A removable cover closes over the motors at a robot's wrist, and this seal goes between the cover's rim and the gear case.
- Rim and case share one outline: 80 × 52 mm, corners rounded to 14. The rim is 2 mm wide and sawn, so not perfectly flat.
- Screws through the cover's sides fix the gap between rim and case at 2 mm.
- A motor plate stands inside the rim, 0.15 mm off the cover's inner wall. The seal has to go round it.
- Little force is available: the cover is pushed home by hand while its side screws go in.
- Rain and splashes; reopened for service. 20 a year.

With side screws nothing pulls the cover down on its seal, so the seal must be soft enough to squeeze by hand. Solid rubber would push back too hard. Closed-cell foam gives way easily and doesn't soak up water.

It is 3 mm thick for a 2 mm gap. Squeezed by a third, it still fills the unevenness of a sawn rim.

The ring follows the 80 × 52 outline and is 2.15 mm wide: the rim's 2 mm plus the 0.15 mm of play, so its inside just fits round the motor plate, which keeps this narrow strip in place while the cover goes on. It is lasered from sheet, which needs no die.

CAD program (CadQuery, mm):

```python
"""Wrist gasket."""

import cadquery as cq

UNIT_R = 26
CASE_TOP = 32
CASE_LOW = -48
CASE_R = 14
COVER_T = 2
FOAM_T = 3


def case_prism(inset=0):
    return (
        cq.Workplane("XY")
        .center((CASE_LOW + CASE_TOP) / 2, 0)
        .rect(CASE_TOP - CASE_LOW - 2 * inset, 2 * (UNIT_R - inset))
        .extrude(FOAM_T)
        .edges("|Z")
        .fillet(CASE_R - inset)
    )


# lies round the motor plate, between the cover's rim and the gear case
result = case_prism().cut(case_prism(COVER_T + 0.15))
```
